We need the top front member of a welded machine cabinet. It closes the frame between the two front posts and carries the front edge of the deck and half of the work table.

The posts are 40 mm square and their facing sides are 1,100 apart. The deck is 3 mm steel sheet and lies on top of the member. The front face is flush with the posts, and the table's edge passes 41 behind that face, at the same height. Two steel pads for the table, 6 thick, are welded to the rear face, 205 and 605 from the left post, with their tops 20 below the deck. A 40 mm square upright meets the underside 760 from the left post. A steel bar, 5 x 40, that stiffens the deck meets the rear face 829 to 834 from that post and brings up to 100 N from tanks in the deck.

The table and its load put up to 300 N on the two pads together. Indoor use, with glue and solvent drips. 150 a year.

This is a straight beam that gets welded at both ends, so I saw it from standard rectangular tube in S235 and let it be coated with the frame. Closed tube also resists the twist from pads that hang on one face.

The length is 1,100, to fit between the posts. The width is 40, flush with them in front and 1 short of the table behind. The height is 30, with a 2 mm wall. That leaves enough flat rear face for a pad whose top is 20 down.

Taking the whole 400 N at mid-span and ignoring the upright below, the moment is 400 x 1,100 / 4 = 110 N m. The section modulus is about 2,390 mm³, so the stress is 46 MPa. A thicker wall would only add weight.

There are no holes. Everything that meets the rail is welded to it.

The model, in FreeCAD:

```python
"""Long top rail."""

import FreeCAD as App
import Part
from FreeCAD import Vector

WIDTH = 1180
TUBE, TOP_TUBE, TUBE_WALL, TUBE_R = 40, 30, 2, 3
SPAN_X = WIDTH - 2 * TUBE


def rounded_bar(length, width, height, radius):
    bar = Part.makeBox(length, width, height, Vector(-length / 2, -width / 2, -height / 2))
    long_edges = [e for e in bar.Edges if e.BoundBox.XLength > length / 2]
    return bar.makeFillet(radius, long_edges)


def tube(length, height=TUBE, width=TUBE):
    outer = rounded_bar(length, width, height, TUBE_R)
    inner = rounded_bar(length, width - 2 * TUBE_WALL, height - 2 * TUBE_WALL, TUBE_R - TUBE_WALL)
    return outer.cut(inner)


def make_long_top_rail():
    return tube(SPAN_X, TOP_TUBE)


result = make_long_top_rail()
Part.show(result)
```
